- Job: line the hole where a steering fin's shaft enters an aluminium stern, so that turning seals never rub on aluminium.
- Seat: a 15 mm bore in the aluminium, 15.5 mm deep, open to the sea at its outer end. No sea water may pass behind the liner, even if one barrier fails. Cord of 1.5 mm is available.
- Inside: two plain bushes, 10 mm outside diameter, are pressed in from the outer end once the liner is glued into its seat. The inner one is 4 mm long and goes down to the seat's floor; the outer one reaches 4.5 mm in.
- Between the bushes, two O-rings on the shaft run directly on the liner's 10 mm bore.
- Motion: ±25°, all day long, in sea water at 3.07 MPa.
- Quantity: 160 a year.

The bore has to stay smooth under O-rings that keep turning in salt water. An anodised aluminium bore would wear through and corrode there, so the liner is stainless steel 316, turned and then honed to 10 mm H7 with a roughness of 0.2 µm.

One straight bore serves bushes and O-rings alike, which keeps them in line and makes honing simple. The outer edge is bevelled to lead the seals in.

The outside is 14.84 mm, leaving 0.08 mm all round for adhesive. A groove 2 mm wide for the 1.5 mm cord lies 2 mm from the outer end, so sea water that gets behind the liner meets a seal early. Under the groove 1.25 mm of steel remains, and elsewhere 2.4 mm. Skin, groove and bore are cut in one chucking, so the wall comes out even.

CAD program (CadQuery, mm):

```python
"""Fin liner, along Z: its inner end lies at z = 31.5, its outer end, towards the sea, at z = 47."""

import cadquery as cq


def groove(x, width, r, root):
    return [(x, r), (x, root), (x + width, root), (x + width, r)]


SLIP = 0.08  # radial gap for adhesive between liner and seat
BUSH_R = 5
BUSH_SEAT_Z = 47
BUSH_FLOOR_Z = 31.5
LINER_SEAT_R = 7.5  # a honed stainless liner takes the bushes and the turning O-rings, so the sea meets no bare aluminium
LINER_R = LINER_SEAT_R - SLIP
LINER_GLAND = groove(BUSH_SEAT_Z - 4, 2, LINER_R, 6.25)
LINER_SKIN = [(BUSH_FLOOR_Z, LINER_R - 0.5), (BUSH_FLOOR_Z + 0.5, LINER_R), *LINER_GLAND, (BUSH_SEAT_Z, LINER_R)]
LINER_BORE = [(BUSH_FLOOR_Z, BUSH_R), (BUSH_SEAT_Z - 1, BUSH_R), (BUSH_SEAT_Z, BUSH_R + 0.4)]


liner = (
    cq.Workplane("ZX")
    .polyline(LINER_SKIN + LINER_BORE[::-1])
    .close()
    .revolve(360, (0, 0, 0), (1, 0, 0))
)

result = liner
```
